A robot's forearm is a Ø160 tube, 189 mm long, with a window in its top. Through it the fitter joins four cable plugs and sets the roll axis to zero. We need something to close that window against weld spatter and dust.

The window is about 123 mm long and 95 mm across, and its middle lies 96 mm from the tube's rear end. Four M4 threads are ready in the tube, square to its surface: two at 8 mm from the rear end, 16° either side of the top, and two at 180 mm, 40° either side. Blanked threads for accessories lie 81° from the top and must stay free.

The arm rolls through a full turn, so nothing may stand out far. It carries no load. 400 a year.

A curved sheet that lies on the tube closes the window with the least height. I laser-cut it from 1.5 mm DC01, roll it to an inside radius of 80 mm, tumble it and powder coat it.

It is 184 mm long, so it ends 2 to 3 mm inside the tube's ends and reaches all four threads. Round the tube it spans 144°, a blank about 203 mm wide. The window's edges lie 36° from the top and the cover's at 72°, so spatter has a long lap to cross. The accessory threads at 81° stay clear.

The holes are 4.5 mm for M4, which allows for a little error in the rolling. Low button heads suit the shape. There is no gasket, so it keeps out spatter and most dust, but not water.

The part in CadQuery (millimetres):

```python
"""Forearm cover. z runs forward along the tube's axis, from 94 mm ahead of the tube's rear end; the top is toward +x."""

import cadquery as cq

SKIN = 1.5  # sheet covers
CLEAR = {3: 3.4, 4: 4.5, 5: 5.5, 6: 6.6, 8: 9, 10: 11, 12: 13.5, 16: 18}

TUBE_D = 160
TOP_COVER = (184, 144)
TOP_COVER_SCREWS = [(-86, -16), (-86, 16), (86, -40), (86, 40)]


def rolled(r, thick, length, angle, screws, hole=CLEAR[4]):
    """A sheet rolled to the inside radius r about z, centred on +x, with holes at (z, degrees)."""
    sheet = (
        cq.Workplane("XZ")
        .moveTo(r + thick / 2, 0)
        .rect(thick, length)
        .revolve(angle, (0, 0, 0), (0, 1, 0))
        .rotate((0, 0, 0), (0, 0, 1), -angle / 2)
    )
    for z, turn in screws:
        drill = (
            cq.Workplane("YZ", origin=(r - 1, 0, z))
            .circle(hole / 2)
            .extrude(thick + 2)
            .rotate((0, 0, 0), (0, 0, 1), turn)
        )
        sheet = sheet.cut(drill)
    return sheet


result = rolled(TUBE_D / 2, SKIN, *TOP_COVER, TOP_COVER_SCREWS)
```
